This plate closes the underside of a quadcopter's frame and carries its payload; 10,000 are needed a year. From the craft's centre, x right and y forward, four arm roots 21 mm wide lie on it. Their axes run at 38 degrees to x from (0, ±34), with M3 bolts at (±14.2, ±45.1) and (±33.1, ±59.9). Ahead, two M3 posts stand at (±17.5, 82), and two upright camera plates, 3 ±0.25 mm thick with inner faces 19 mm apart, locate in it by tabs 8 mm long at y = 73 and 98. A key must reach screws above it at (±15.25, ±15.25). A 4 kg load hangs near the centre on 15 mm webbing, pulling 39 N in the hover and 103 N at full throttle, outdoors on dust and stones.

The plate is flat with many openings, so I rout it from 4 mm phenolic laminate. It widens into a lobe under each arm root and narrows to 48 mm at the waist.

Four windows of 16 x 20 mm around the centre serve twice: a key passes to the screws above, and the webbing threads through. They leave 16 mm of web. Taken as a beam held firmly at the inner bolts, 90 mm apart, that web bears about 10 MPa in the hover and 27 at full throttle, and more if the ends give: 54 if they could turn freely, but each lobe is bolted flat against its arm at two points. I allow 50. A 2.5 mm sheet would bear 70 at full throttle, 40% too much, and nothing keeps a pilot from that, so the sheet is 4 mm.

The tab slots have round reliefs beside their corners, because a cutter leaves no square ones. Their inner walls stand 18.75 mm apart and centre the camera. The outer walls leave room for the thickest sheet.

The model, in CadQuery:

```python
"""Bottom plate. Under the arms' roots, and forward under the camera."""

import math
import cadquery as cq

LAMINATE_SCATTER = 0.25  # a sheet's thickness varies by so much each way
DIAGONAL = 440
MOTOR_XY = DIAGONAL / 2 * math.cos(math.radians(45))
PLATE_T = 3
BOTTOM_T = 4  # the payload bends the web between the windows, most of all at full throttle
ARM_ANGLE = 38  # from the cross axis; left and right arms meet on the centre line
ARM_LENGTH = MOTOR_XY / math.cos(math.radians(ARM_ANGLE))
ROOT_Y = MOTOR_XY - ARM_LENGTH * math.sin(math.radians(ARM_ANGLE))
ROOT_HALF = 10.5
INNER_BOLT, OUTER_BOLT, CLAMP_END, BRIDGE_AT = 18, 42, 50, 28  # along the arm
M3_CLEAR = 3.2
NOSE_POST = (17.5, 82)
WAIST = 24
CAMERA_W = 19
TAB_Y = 73
FOOT_Y = 98
TAB_L = 8
TAB_PLAY = 0.25
TAB_RELIEF = 1.1
CHEEK_X = (CAMERA_W + PLATE_T) / 2
QUADRANTS = [(-1, 1), (1, 1), (1, -1), (-1, -1)]  # front left, front right, rear right, rear left


def on_arm(along, across=0):
    """A point of the front right arm, in plan."""
    c, s = math.cos(math.radians(ARM_ANGLE)), math.sin(math.radians(ARM_ANGLE))
    return along * c - across * s, ROOT_Y + along * s + across * c


def four(x, y):
    return [(sx * x, sy * y) for sx, sy in QUADRANTS]


def pair(x, y):
    return [(-x, y), (x, y)]


def both_sides(half):
    """The corners (x, y, radius) of a whole outline from those of its right half."""
    return half + [(-x, y, r) for x, y, r in half[::-1] if x]


def flipped(corners, sx=1, sy=1):
    return [(sx * x, sy * y, r) for x, y, r in corners]


def outline(corners):
    """A polygon of corners (x, y, radius), each rounded."""
    points = [c[:2] for c in corners]
    sketch = cq.Sketch().polygon(points + points[:1])
    for x, y, r in corners:
        if r:
            sketch = sketch.reset().vertices(cq.NearestToPointSelector((x, y, 0))).fillet(r)
    return sketch.reset()


def oblong(x0, y0, x1, y1, r):
    return [(x0, y0, r), (x1, y0, r), (x1, y1, r), (x0, y1, r)]


INNER_BOLTS, OUTER_BOLTS = four(*on_arm(INNER_BOLT)), four(*on_arm(OUTER_BOLT))
LOBE = [(WAIST, on_arm(0, -ROOT_HALF)[1] + (WAIST - on_arm(0, -ROOT_HALF)[0]) * math.tan(math.radians(ARM_ANGLE)), 24),
        (*on_arm(CLAMP_END, -ROOT_HALF), 4), (*on_arm(CLAMP_END, ROOT_HALF), 4)]  # under each arm's root
REAR_LOBE = flipped(LOBE[::-1], sy=-1)
BRIDGE = (*on_arm(BRIDGE_AT, ROOT_HALF), 12)  # at the rear the plate runs straight across from lobe to lobe, under the butted roots


def tab_slots(*along):
    """Pairs of square-ended slots for the camera plates' tabs, with room for the cutter beside each corner.
    Their inner walls centre the camera; the outer ones leave room for the thickest sheet."""
    wide, long = PLATE_T + LAMINATE_SCATTER + TAB_PLAY, TAB_L + TAB_PLAY
    x, y, r = wide / 2, long / 2, TAB_RELIEF
    slot = (
        cq.Workplane("XY")
        .moveTo(-x, y)
        .lineTo(x, y)
        .threePointArc((x + r, y - r), (x, y - 2 * r))
        .lineTo(x, -y + 2 * r)
        .threePointArc((x + r, -y + r), (x, -y))
        .lineTo(-x, -y)
        .threePointArc((-x - r, -y + r), (-x, -y + 2 * r))
        .lineTo(-x, y - 2 * r)
        .threePointArc((-x - r, y - r), (-x, y))
        .close()
        .extrude(BOTTOM_T)
        .val()
    )
    places = [place for at in along for place in pair(CHEEK_X + LAMINATE_SCATTER / 2, at)]
    return cq.Workplane("XY").pushPoints(places).eachpoint(lambda loc: slot.moved(loc))


edge = [*flipped([BRIDGE], sy=-1), *REAR_LOBE, *LOBE, (20, on_arm(33.6, ROOT_HALF)[1], 2), (20, 72, 6), (24, 80, 6), (24, 88, 6), (17, 110, 5), (6, 110, 2), (0, 106, 4)]
key_windows = [flipped(oblong(3, 3, 19, 23, 3), *quadrant) for quadrant in QUADRANTS]  # a key reaches the stack screws, and the payload's strap passes
plate = cq.Workplane("XY").placeSketch(outline(both_sides(edge))).extrude(BOTTOM_T)
for window in (*key_windows, oblong(-11, 56, 11, 65, 3), oblong(-5.5, 69, 5.5, 100, 3)):
    plate = plate.cut(cq.Workplane("XY").placeSketch(outline(window)).extrude(BOTTOM_T))
plate = plate.cut(tab_slots(TAB_Y, FOOT_Y))
plate = (
    plate.faces(">Z")
    .workplane(origin=(0, 0, 0))
    .pushPoints([*INNER_BOLTS, *OUTER_BOLTS, *pair(*NOSE_POST)])
    .hole(M3_CLEAR)
)

result = plate
```
